We need one head shell for a table-top robot tarantula: a domed face with brows, matt off-white. Axes in mm from the middle of the hips: x left, y tailward, z up.

- Below: a deck 58.4 wide, y -26.6 to 30.8, z 12.5 to 15. Four 2.2 mm screws rise through it at x ±11, y ±5, and reach 6.5 above z = 12.5. Round each screw the deck has a cup 7 across, open at the top; its floor, at z = 12.5, is a hub 3 thick under the deck.
- Inside: a servo, x ±5.9, y -16.3 to 5.9, up to z = 33.5.
- Behind: a waist 20 x 9, centred at z = 26.5, starting at y = 24. It carries about 0.6 N, 45 further back. A lead passes through its 10 x 5 tunnel. The waist is glued in, as are the eyes and the fangs' dowels.
- In front: domed eyes that reach 1.8 behind their rims, 13 across at (±10.7, -30.5, 28.7) and 6 across at (±21.2, -29.3, 32.3), turned out 4 and 18°.
- Fangs meet it at z = 12.5, in two lobes 28 wide reaching y = -42, on 2 mm dowels at (±6.5, -35.5).
- Two legs, 8 x 10 bars, pass under the rim from (20.5, -7.9, 0) and (13.2, 17.6, 0), heading 65 and 141° from straight ahead, rising 27.5°, twisted -1 and -7°.

A sculpted dome made once is a print. PLA holds the detail and carries little here. It stands on its flat rim, with supports inside, and is painted afterwards.

The crown is 2 mm thick. The face is thicker, because the inside stops at y = -27, which leaves about 1.7 mm behind the large eyes' sockets. The sockets have 0.4 mm of play on diameter, and a bevel round each eye sets it in a hollow under the brow.

Four 6 mm columns run from the rim plane to the roof beside the servo, with 1.75 mm pilot holes 8 mm deep. The deck fits inside the rim and locates the head, so the columns need only seat.

The waist's pull is 0.6 N x 45 mm = 27 N mm. A collar with walls of about 2.3 mm takes it round a 20.4 x 9.4 mm socket.

Humps on the face continue the fangs' lobes upward. The rim is cut to clear the two close legs by 0.6 mm, so that the head seats on its columns and not on them.

The model, in CadQuery:

```python
"""Head."""

import math
import cadquery as cq

DEPTH, WIDTH, SPAN = 10, 8, 44  # a leg's bar; SPAN lies between the centres of its two round ends
EDGE = 0.4
KNEE_GAP = 0.4
KNEE_PITCH = DEPTH + KNEE_GAP
HIP_RADIUS, HIP_AZIMUTHS = 22, (32, 69, 106, 143)
STAND, NOSE_UP, LEAN = 50.5, 10, 7
LEGS = {  # heading from straight ahead, twist of the seat, bend of the upper knee, bend of the lower knee
    "right 1": (-25, 5, 62, 78),
    "right 2": (-76, 10, 51, 94),
    "right 3": (-95, -6, 51, 100),
    "right 4": (-143, -4, 37, 100),
    "left 1": (47, 12, 40, 100),
    "left 2": (65, -1, 62, 107),
    "left 3": (93, -9, 51, 120),
    "left 4": (141, -7, 20, 107),
}
RIM = 12.5
HEAD_ROWS = [(RIM, 31.4, -32.5, 33), (16, 32.2, -33, 34), (22, 31.7, -33, 33.5), (28, 30.2, -33, 31.5), (33, 27.7, -32.5, 28), (36.5, 24.7, -32, 23.5), (39.5, 19.5, -29, 16), (41, 13, -21, 7), (41.5, 3, -10, -4)]
ROOM_ROWS = [(RIM - 1, 29.6, -27, 31.2), (17, 29.6, -27, 31.2), (22, 29.5, -27, 31), (27, 28.4, -27, 29.6), (32, 26, -26.5, 26.3), (35, 23.3, -26, 22.5), (37.6, 18.5, -24, 15), (39, 12.5, -18, 6.5), (39.5, 3, -10, -4)]
HEAD_WIDEST, FACE_FULLNESS, NAPE_FULLNESS = 0.55, 4.6, 2.3  # the widest place, as a share of the length from the face
RIM_RELIEF, RELIEVED_LEGS = 0.6, ("left 2", "left 4")  # the rim's underside is relieved over these two femurs, so that the head seats on its bosses
LARGE_EYE = 13
LARGE_EYE_AT = (10.7, -30.5, 28.7)
LARGE_EYE_SPLAY = 4
SMALL_EYE = 6
SMALL_EYE_AT = (21.2, -29.3, 32.3)
SMALL_EYE_SPLAY = 18
EYE_LAND, EYE_PLAY = 1.8, 0.4
EYE_RIM, EYE_RIM_SUNK, EYE_RIM_FLARE = 4, 0.8, 1.8  # the bevel round each eye
FACE_SWELLS = [  # on each side: x, z, half width, half height, how far it stands out
    (LARGE_EYE_AT[0], LARGE_EYE_AT[2] - 0.3, 8.6, 8.6, -2.8),  # large socket
    (SMALL_EYE_AT[0], SMALL_EYE_AT[2], 4.8, 4.4, -1.5),  # small socket
    (10, 37.8, 8, 2, 1.6),  # brow
    (19.5, 37.3, 4.5, 2, 1.6),  # its outer end
    (4, 35.4, 2.6, 2.2, 1),  # its inner end, which dips to the bridge between the eyes
    (21, 19, 8, 6, 0.8),  # cheek
]
JAW_ROWS = [(0, -3.5, 10, 15.9, -40.6, -32.6), (1.3, -3.9, 9, 16.2, -41.2, -32.6), (2.3, -5.6, 7, 16.8, -42.1, -32.6), (4.2, -9.6, 5, 17.9, -43.5, -32.6), (6.8, -11, 4.5, 18.7, -44.3, -32.3), (9.5, -10.2, 4.5, 18.2, -44.2, -32.7), (12, -7, 4.5, 16.5, -43.4, -33.8), (14.3, -2.2, 4.5, 12.2, -41.8, -35.6), (15.4, 1.8, 4.5, 7.8, -40.1, -37.4), (15.7, 4, 4.5, 5, -39, -38.5)]
JAW_SWEEP = 0.03  # above their fullest height the lobes curve back into the face
DOWEL_LENGTH = 6
DOWEL_HOLE = 2.3
DOWEL_AT = (6.5, -35.5)
BELLY = 22
SPLIT = 31
WAIST_WIDTH = 20
WAIST_CORNER = 3
WAIST_END = 24
WAIST_PLAY = 0.4
TUNNEL = (10, 5)
HEAD_SCREWS = [(x, y) for x in (-11, 11) for y in (-5, 5)]
BOSS = 6
PILOT = 1.75


def sin(degrees):
    return math.sin(math.radians(degrees))


def cos(degrees):
    return math.cos(math.radians(degrees))


def around(azimuth, radius):
    """A point in plan, counted from straight ahead toward +X."""
    return radius * sin(azimuth), -radius * cos(azimuth)


HIP_ANGLES = [side * azimuth for side in (-1, 1) for azimuth in HIP_AZIMUTHS]
HIPS = [around(azimuth, HIP_RADIUS) for azimuth in HIP_ANGLES]


def eased(rows, count):
    """Rows at even steps, on curves that pass through the given ones without overshoot."""
    steps = [math.hypot(b[0] - a[0], max(abs(v - u) for u, v in zip(a[1:], b[1:]))) for a, b in zip(rows, rows[1:])]
    rates = [[(v - u) / h for u, v in zip(a, b)] for a, b, h in zip(rows, rows[1:], steps)]
    slopes = [rates[0], *([2 * p * q / (p + q) if p * q > 0 else 0 for p, q in zip(a, b)] for a, b in zip(rates, rates[1:])), rates[-1]]
    starts, out = [0], []
    for step in steps:
        starts.append(starts[-1] + step)
    for i in range(count):
        s = starts[-1] * i / (count - 1)
        k = max(j for j in range(len(steps)) if starts[j] <= s)
        t, h = (s - starts[k]) / steps[k], steps[k]
        out.append([(1 + 2 * t) * (1 - t) ** 2 * a + t * (1 - t) ** 2 * h * p + t * t * (3 - 2 * t) * b + t * t * (t - 1) * h * q for a, b, p, q in zip(rows[k], rows[k + 1], slopes[k], slopes[k + 1])])
    return out


def oval(half, below, above, count):
    """Points (u, v) round an oval. below, above: (reach, fullness); fullness 2 is an ellipse, 5 nearly square."""
    points = []
    for k in range(count):
        u, v = sin(360 * k / count), cos(360 * k / count)
        reach, n = above if v > 0 else below
        r = (abs(u) ** n + abs(v) ** n) ** (-1 / n)
        points.append((half * r * u, reach * r * v))
    return points


def section(points):
    """A smooth closed curve."""
    edge = cq.Edge.makeSpline([cq.Vector(*p) for p in points], periodic=True, parameters=list(range(len(points) + 1)))
    return cq.Wire.assembleEdges([edge])


def loft(sections):
    return cq.Workplane(obj=cq.Solid.makeLoft(sections))


def swell(x, z):
    """How far the face stands forward of the plain dome: sockets, brows and cheeks."""
    return sum(out * math.exp(-((((x - side * cx) / wide) ** 2 + ((z - cz) / high) ** 2) ** (2 if out < 0 else 1))) for cx, cz, wide, high, out in FACE_SWELLS for side in (-1, 1))


def head_section(z, half, front, back, sculpted=False):
    widest = front + HEAD_WIDEST * (back - front)
    outline = oval(half, (widest - front, FACE_FULLNESS), (back - widest, NAPE_FULLNESS), 96 if sculpted else 40)
    facing = lambda v: sculpted * min(v / (widest - front), 0) ** 2
    return section([(x, widest + v - facing(v) * swell(x, z), z) for x, v in outline])


def jaws():
    rows = [(-x, *rest) for x, *rest in JAW_ROWS[:0:-1]] + JAW_ROWS
    back_into_face = lambda z: JAW_SWEEP * max(z - JAW_ROWS[-1][2], 0) ** 2
    return loft([section([(x, (front + back) / 2 + u + back_into_face(mid + v), mid + v) for u, v in oval((back - front) / 2, (mid - bottom, 1.9), (top - mid, 2.4), 24)]) for x, bottom, mid, top, front, back in eased(rows, 45)])


def eye_planes(at, splay):
    """The rims of a pair of eyes; Z looks out of the face."""
    return [cq.Plane((side * at[0], *at[1:]), (0, 0, 1), (*around(side * splay, 1), 0)) for side in (-1, 1)]


def waist_block(y, width, height, corner, length):
    """A rounded bar along the waist, from y toward the tail."""
    plane = cq.Plane((0, y, (BELLY + SPLIT) / 2), (1, 0, 0), (0, 1, 0))
    return cq.Workplane(plane).rect(width, height).extrude(length).edges("|Y").fillet(corner)


def pos(x, y, z):
    return cq.Location((x, y, z))


def rot(x, y, z):
    """Turns about X, then the new Y, then the new Z."""
    return cq.Location((0, 0, 0), (1, 0, 0), x) * cq.Location((0, 0, 0), (0, 1, 0), y) * cq.Location((0, 0, 0), (0, 0, 1), z)


BODY = pos(0, 0, STAND) * rot(-NOSE_UP, LEAN, 0)


def point(place, *xyz):
    return (place * pos(*xyz)).toTuple()[0]


def chain(hip, heading, twist, upper, lower, rise):
    """The places of femur, upper knee, tibia, lower knee and foot."""
    places = [BODY * pos(*hip, 0) * rot(0, 0, heading - 90) * rot(twist, -rise, 0)]
    for bend in (upper, lower):
        places.append(places[-1] * pos(SPAN, 0, 0) * rot(0, bend / 2, 0) * pos(KNEE_PITCH / 2, 0, 0))
        places.append(places[-1] * pos(KNEE_PITCH / 2, 0, 0) * rot(0, bend / 2, 0))
    return places


def standing(hip, pose):
    """A leg whose seat rises so that the toe rests on the table."""
    low, high = 0, 40
    for _ in range(20):
        rise = (low + high) / 2
        places = chain(hip, *pose, rise)
        tilt = abs(point(places[4], 0, 1, 0)[2] - point(places[4], 0, 0, 0)[2])
        toe = round(point(places[4], SPAN, 0, 0)[2], 3) - DEPTH / 2 * math.sqrt(1 - tilt**2) - (WIDTH / 2 - EDGE) * tilt
        low, high = (low, rise) if toe > 0 else (rise, high)
    return places


FEMURS = [standing(hip, pose)[0] for hip, pose in zip(HIPS, LEGS.values())]

humps = jaws().intersect(cq.Workplane(origin=(0, 0, RIM)).box(200, 200, 100, centered=(True, True, False)))

room = (
    loft([head_section(*row) for row in eased(ROOM_ROWS, 18)])
    # screw bosses
    .cut(cq.Workplane(origin=(0, 0, RIM - 2)).pushPoints(HEAD_SCREWS).circle(BOSS / 2).extrude(HEAD_ROWS[-1][0]))
    # collar for the waist
    .cut(waist_block(WAIST_END - 2, WAIST_WIDTH + 5, SPLIT - BELLY + 5, WAIST_CORNER + 2, 15))
)

head = loft([head_section(*row, sculpted=True) for row in eased(HEAD_ROWS, 32)]).union(humps).cut(room)

for size, planes in ((LARGE_EYE, eye_planes(LARGE_EYE_AT, LARGE_EYE_SPLAY)), (SMALL_EYE, eye_planes(SMALL_EYE_AT, SMALL_EYE_SPLAY))):
    for plane in planes:
        socket = cq.Workplane(plane).workplane(offset=-EYE_LAND).circle((size + EYE_PLAY) / 2).extrude(8)
        bevel = cq.Solid.makeCone(size / 2, size / 2 + EYE_RIM_FLARE, EYE_RIM, plane.origin - plane.zDir * EYE_RIM_SUNK, plane.zDir)
        head = head.cut(socket).cut(bevel)

head = head.cut(waist_block(WAIST_END, WAIST_WIDTH + WAIST_PLAY, SPLIT - BELLY + WAIST_PLAY, WAIST_CORNER, 15))

# lead-in at the socket's roof
lead_in = (
    cq.Workplane("YZ", origin=(0, WAIST_END + 2, SPLIT))
    .transformed(rotate=(0, 0, 35))
    .moveTo(5, -1.5)
    .rect(10, 3)
    .extrude(WAIST_WIDTH / 2 - WAIST_CORNER / 2, both=True)
)
head = head.cut(lead_in)

# way for the servo's lead and plug
head = head.cut(waist_block(WAIST_END, *TUNNEL, 1.5, -4))

pilots = cq.Workplane(origin=(0, 0, RIM)).pushPoints(HEAD_SCREWS).circle(PILOT / 2).extrude(8)
dowels = (
    cq.Workplane(origin=(0, 0, RIM))
    .pushPoints([(side * DOWEL_AT[0], DOWEL_AT[1]) for side in (-1, 1)])
    .circle(DOWEL_HOLE / 2)
    .extrude(DOWEL_LENGTH / 2 + 0.2)
)
head = head.cut(pilots).cut(dowels)

# reliefs in the rim
relief = (
    cq.Workplane("YZ")
    .rect(WIDTH + 2 * RIM_RELIEF, DEPTH + 2 * RIM_RELIEF)
    .extrude(SPAN / 2)
    .edges("|X")
    .fillet(EDGE + RIM_RELIEF)
)
for leg, femur in zip(LEGS, FEMURS):
    if leg in RELIEVED_LEGS:
        head = head.cut(cq.Workplane(obj=relief.val().moved(BODY.inverse * femur)))

result = head
```
